A handling gantry stands on square columns, and a crosshead is set on each pair of them at site. This part closes a column's top and forms the lower half of that joint. Datum: the column's axis.

- Column below: 300 mm square tube, 10 mm wall. A 20 mm thick rib in the middle of each side supports the part out to 220 mm from the axis.
- Crosshead above: 300 mm square tube running crosswise, so it covers the middle 300 mm strip. Its own plate will copy your hole pattern, threaded.
- Loads: 25 kN down, and 14 kN m about the crosswise axis when the machine hits an end stop.
- A cable bundle within 70 mm diameter rises on the axis.
- The joint must come apart and return to the same alignment.
- Room: 500 mm square.
- Indoors, wet and dusty. 48 a year.

The joint needs screws that a spanner can reach, and the crosshead covers the middle strip. So all eight M20 holes lie in two rows 190 mm in front of and behind the axis, 40 mm clear of the column wall. At 14 kN m each row pulls 14/0.38 = 37 kN, about 9 kN a screw. Over 40 mm of lever and some 125 mm of plate width, 20 mm thickness sees about 44 MPa, which S235 takes easily.

The plate is 450 mm square, leaving 35 mm from hole centres to the edge. The screws sit at 65 and 190 mm to either side, so their heads clear the middle rib.

Two 12 mm dowel holes, 200 mm apart, are reamed through both plates once the frame is aligned; they bring it back after dismantling. A 110 mm central hole leaves the cables 20 mm all round. The blank is laser cut, welded to the column and painted.

The model, in CadQuery:

```python
"""Cap plate."""

import cadquery as cq

CLEAR = {4: 4.5, 6: 6.6, 8: 9, 10: 11, 12: 13.5, 16: 17.5, 20: 22, 24: 26}  # ISO 273 medium


def both(v):
    return -v, v


def grid(xs, ys):
    return [(x, y) for x in xs for y in ys]


CAP = 450
CAP_T = 20
CAP_BOLTS = grid((-190, -65, 65, 190), both(190))
DOWEL, CAP_DOWELS = 12, grid(both(100), (190,))  # ISO 2338; reamed through both plates once the frame is aligned
GROMMET_ROOM = 110

result = (
    cq.Workplane("XY")
    .box(CAP, CAP, CAP_T, centered=(True, True, False))
    .faces(">Z")
    .workplane(origin=(0, 0, CAP_T))
    .pushPoints(CAP_BOLTS)
    .hole(CLEAR[20])
    .pushPoints(CAP_DOWELS)
    .hole(DOWEL)
    .pushPoints([(0, 0)])
    .hole(GROMMET_ROOM)
)
```
